- A castor stem, M10, clamps a stack of parts through a hollow steel rail. This part keeps the rail from being crushed.
- The rail is 18 mm deep outside with 1.5 mm walls, 32 mm wide inside.
- Datum: the rail's underside. The inner face of the top wall is 16.5 mm above it.
- The underside must stay flat, because a pressed bar end is clamped against it.
- The stem passes through an 11 mm hole in the top wall.
- In line with it, the bottom wall has a 16.25 mm hole, countersunk 1 mm deep at 90° to take a weld.
- Clamp load: about 15 kN, along the stem.
- It has to go in from below and stay there when the stem is out.
- 12,000 a year, four in each stand.

What matters here is a short column with a hole down it. I make it S355 tube, 16 mm outside and 11 mm inside, which leaves 106 mm² of steel: 15,000 / 106 = 141 MPa under the full clamp, well below yield. The bore matches the hole in the top wall, so the stem passes both freely.

Its length is 16.5 mm, from the inner face of the top wall down to the underside. The clamp load then goes straight through steel, and the lower end can be reached by a welding torch from outside. The weld is dressed flush for the bar end beneath. A bush only as long as the 15 mm hollow would end 1.5 mm short of the underside, and the bar end would press on the bottom wall alone.

Sawing to length is all that it needs.

CAD program (OpenSCAD, mm):

```openscad
// Bush. Stands against the rail's top wall; welded in the bottom wall and dressed flush.

$fn = 96;

TUBE_H = 18;
TUBE_WALL = 1.5;
BOLT_HOLE = 11;
BUSH_D = 16;
BUSH_L = TUBE_H - TUBE_WALL;

linear_extrude(BUSH_L)
    difference() {
        circle(d = BUSH_D);
        circle(d = BOLT_HOLE);
    }
```
